If someone grabs a robotic mower by its floating shell, four of these must catch the chassis. Two may have to take all of it: 7.5 kg with a jerk factor of two makes 74 N each.

Work downward from the shell's screw boss, which is 8.2 mm across and takes a 3.9 x 13 mm thread-forming screw from below.
- The chassis has a ledge whose underside lies 49.4 mm down. Its edge runs 9 mm from the boss's axis.
- The shell must rise 5.4 mm before the catch.
- It also moves 2.5 mm sideways, toward and away from the ledge, and 5 mm along it, without touching.
- On the far side, a turning wheel passes 22 mm from the axis below the ledge, and 15 mm from it higher up.

The part goes in last, from underneath, when the shell is already on. Mud and wet grass; 80,000 a year.

It is a post with a round foot, so it needs no aligning when it is screwed in from below. The foot's upper face lies 49.4 + 5.4 = 54.8 mm under the boss.

The post is 13 mm thick. With the ledge 9 mm away, that leaves just the 2.5 mm of sideways play. The foot is 28 mm across and reaches 5 mm under the ledge, or still 2.5 mm when the shell has moved away. It stays clear of the wheel.

The post is hollow, which lets screw and driver through and keeps the walls near 2 mm. The screw's head bears on a 2.6 mm floor at the top.

At 74 N, caught at its rim, the foot bends with about 74 × 7.5 / 12.5 = 44 MPa. Its 2.4 mm of PP-GF30 holds that, with a 1 mm fillet at the root. A two-plate mould makes it.

The model, in FreeCAD:

```python
"""Shell keeper. A hollow post, screwed under the top shell from inside; its foot ends the shell's lift.
z is the height above the ground, and the end of the shell's boss lies at z = 195; x and y start at the boss's axis."""

import math
import FreeCAD as App
import Part
from FreeCAD import Vector

LONG_HOLE = 4.4
CUP_FLOOR = 2.6
KEEPER_TOP = 195
KEEPER_D = 13
KEEPER_FOOT = 28
KEEPER_Z = 140.2
KEEPER_WALL = 2.4


def tan(degrees):
    return math.tan(math.radians(degrees))


def turned(*profile):
    """A profile (r, z) turned about the z axis."""
    points = [Vector(r, 0, z) for r, z in profile]
    face = Part.Face(Part.makePolygon(points + points[:1]))
    return face.revolve(Vector(0, 0, 0), Vector(0, 0, 1), 360)


def rim(shape, radius, z):
    """The circular edges of this radius at height z."""
    return [e for e in shape.Edges if isinstance(e.Curve, Part.Circle)
            and abs(e.Curve.Radius - radius) < 1e-3 and abs(e.Curve.Center.z - z) < 1e-3]


top, r = KEEPER_TOP, KEEPER_D / 2
narrow, under, bore = (top - KEEPER_Z) * tan(0.6), KEEPER_Z - KEEPER_WALL, r - 2
part = turned((bore, under), (KEEPER_FOOT / 2, under), (KEEPER_FOOT / 2, KEEPER_Z), (r, KEEPER_Z), (r - narrow, top), (LONG_HOLE / 2, top),
              (LONG_HOLE / 2, top - CUP_FLOOR), (bore - narrow, top - CUP_FLOOR))
part = part.makeFillet(1, rim(part, r, KEEPER_Z))
part = part.makeFillet(0.8, rim(part, r - narrow, top))

result = part
Part.show(result)
```
